This is the right-hand jaw of a gripper that lifts flat parts, up to 2 mm thick, by their edges. It bolts to the end of an arm, 19.5 mm wide and 10 mm high, with two M4 threads 9 mm apart across the width. From the middle of that end face, the part's edge must seat 4.5 mm further out, 13.4 mm ahead and 20.25 mm lower, under 94 N. The part may arrive 1.5 mm too far back, and its front face may be touched only within 5 mm of the edge. When open, the seat stands 4.1 mm outside the widest part, which must pass freely. A 6 mm guide rod butts against the inner face 18 mm behind the datum, held by an M3 screw from outside. A fixed bar comes within 1.85 mm inboard of the datum, and 10 mm is free ahead of the gripped part. Yearly need: 300.

Part edges rub the seat at every pick, so the jaw is 42CrMo4, milled, hardened and zinc-plated.

An 8 mm plate carries a small nose at its lower front corner, with a notch 2.3 mm wide. The nose's lip reaches 3.6 mm over the part's front face: inside the 5 mm allowed, and 0.5 mm clear of the widest part when open. A 45° slope behind the notch leads in a part that sits too far back. At the notch 2.5 mm of metal remains, and 94 N at up to 2.3 mm bends it to about 28 MPa. The nose ends 8.7 mm ahead of the notch. A 1.3 mm slit divides it there.

A pocket 1 mm deep fits over the arm. Its closed end bears on the arm's rear face and sets the notch's position, and round reliefs clear the arm's corners. The rod's screw hole is 3.6 mm, so the rod can find its own line before it is tightened.

The model, in build123d:

```python
"""Right tip plate, as seen from the front. x runs outward, y to the rear, and z up from the underside.

The brief's datum, the middle of the arm's end face, lies at (1, 9.75, 24).
"""

from collections import namedtuple
from build123d import *

Thread = namedtuple("Thread", "d pitch core clear")  # ISO metric coarse: tap drill and clearance hole
M4 = Thread(4, 0.7, 3.3, 4.5)
BODY_T = 28
JAW_Y, JAW_PITCH = -25, 9  # the arm's middle along the gripper, and the pitch of its two M4 threads
SLAB_T = 13.5
ROD_Y, ROD_Z = -7, 24
SADDLE_T = 14.5
SADDLE_GAP = 0.5
SADDLE_FOOT = SLAB_T + SADDLE_GAP
AXIS_Z = SADDLE_FOOT + SADDLE_T + BODY_T / 2
ARM_H = 30
ARM_W = 19.5
ARM_T = 10
ARM_TOP = 6.5  # above AXIS_Z
KEY_DEEP, KEY_PLAY = 1, 0.1  # the pocket's depth, and its play over the arm's height
TIP_T, TIP_H, TIP_L, TIP_BEVEL, TIP_EDGE = 8, 30, 33.5, 1, 0.3
TIP_RELIEF_D = 3  # in the corners of the pocket, whose end bears on the arm and sets the notch
ROD_SCREW_HOLE = 3.6  # the rod finds its line before its screw is tightened
NOSE_L, NOSE_H, NOSE_STEP, NOSE_BEVEL = 13.5, 7.5, 1.9, 1.5
GRIP_LEAD, GRIP_W, GRIP_DEEP, GRIP_BEVEL = 2.5, 2.3, 5.5, 1  # the notch that takes the work's edge
SLIT_W = 1.3
TIP_Y = JAW_Y - ARM_W / 2  # its front face
LEG_Z = ARM_TOP - ARM_H + ARM_T / 2  # the middle of the arm's end face, from AXIS_Z
DOWN = (Align.CENTER, Align.CENTER, Align.MAX)
X = Vector(1, 0, 0)
SIDES = (1, -1)


def on(normal, *points):
    """Places on a face that looks along normal."""
    return Locations(*[Plane(point, z_dir=normal).location for point in points])


def bore(d, deep, mouth=0):
    """A flat-bottomed or through hole at the current places, with its lead-in."""
    Cylinder(d / 2, deep, align=DOWN, mode=Mode.SUBTRACT)
    if mouth:
        Cone(d / 2, d / 2 + mouth, mouth, align=DOWN, mode=Mode.SUBTRACT)


def tip_plan():
    """The right tip plate from above; x = 0 is its inner face, y = 0 its front."""
    notch_end = GRIP_LEAD + GRIP_W
    return [(0, TIP_L), (0, 0), (GRIP_LEAD, -GRIP_LEAD), (GRIP_DEEP, -GRIP_LEAD), (GRIP_DEEP, -notch_end), (NOSE_STEP + GRIP_BEVEL, -notch_end),
            (NOSE_STEP, -notch_end - GRIP_BEVEL), (NOSE_STEP, -NOSE_L), (TIP_T - NOSE_BEVEL, -NOSE_L), (TIP_T, NOSE_BEVEL - NOSE_L),
            (TIP_T, TIP_L - TIP_BEVEL), (TIP_T - TIP_BEVEL, TIP_L)]


TIP_SCREWS = [(ARM_W / 2 + side * JAW_PITCH / 2, AXIS_Z + LEG_Z) for side in SIDES]  # y, z on the plate
TIP_ROD_SCREW = (ROD_Y - TIP_Y, ROD_Z)
TIP_RELIEFS = [(ARM_W, AXIS_Z + LEG_Z + side * (ARM_T + KEY_PLAY - TIP_RELIEF_D) / 2) for side in SIDES]

with BuildPart() as plate:
    with BuildSketch():
        Polygon(*tip_plan(), align=None)
    extrude(amount=TIP_H)
    with BuildSketch(Plane.XZ):
        with Locations((0, TIP_H), (TIP_T, TIP_H)):
            RegularPolygon(TIP_EDGE, 4)
    extrude(amount=-TIP_L, mode=Mode.SUBTRACT)
    with BuildSketch(Plane.YZ):
        with Locations((0, TIP_H), (TIP_L, TIP_H)):
            RegularPolygon(TIP_EDGE, 4)
    extrude(amount=TIP_T, mode=Mode.SUBTRACT)
    with Locations((0, 0, NOSE_H)):
        Box(TIP_T, NOSE_L, TIP_H, align=(Align.MIN, Align.MAX, Align.MIN), mode=Mode.SUBTRACT)
    with Locations((0, -GRIP_LEAD - GRIP_W, NOSE_H / 2)):
        Box(TIP_T, NOSE_L, SLIT_W, align=(Align.MIN, Align.MAX, Align.CENTER), mode=Mode.SUBTRACT)
    with BuildSketch(Plane.YZ):
        with Locations((0, AXIS_Z + LEG_Z)):
            Rectangle(2 * ARM_W, ARM_T + KEY_PLAY)
        with Locations(*TIP_RELIEFS):
            Circle(TIP_RELIEF_D / 2)
    extrude(amount=KEY_DEEP, mode=Mode.SUBTRACT)
    with on(X, *[(TIP_T, y, z) for y, z in TIP_SCREWS]):
        bore(M4.clear, TIP_T)
    with on(X, (TIP_T, *TIP_ROD_SCREW)):
        bore(ROD_SCREW_HOLE, TIP_T)

result = plate.part
```
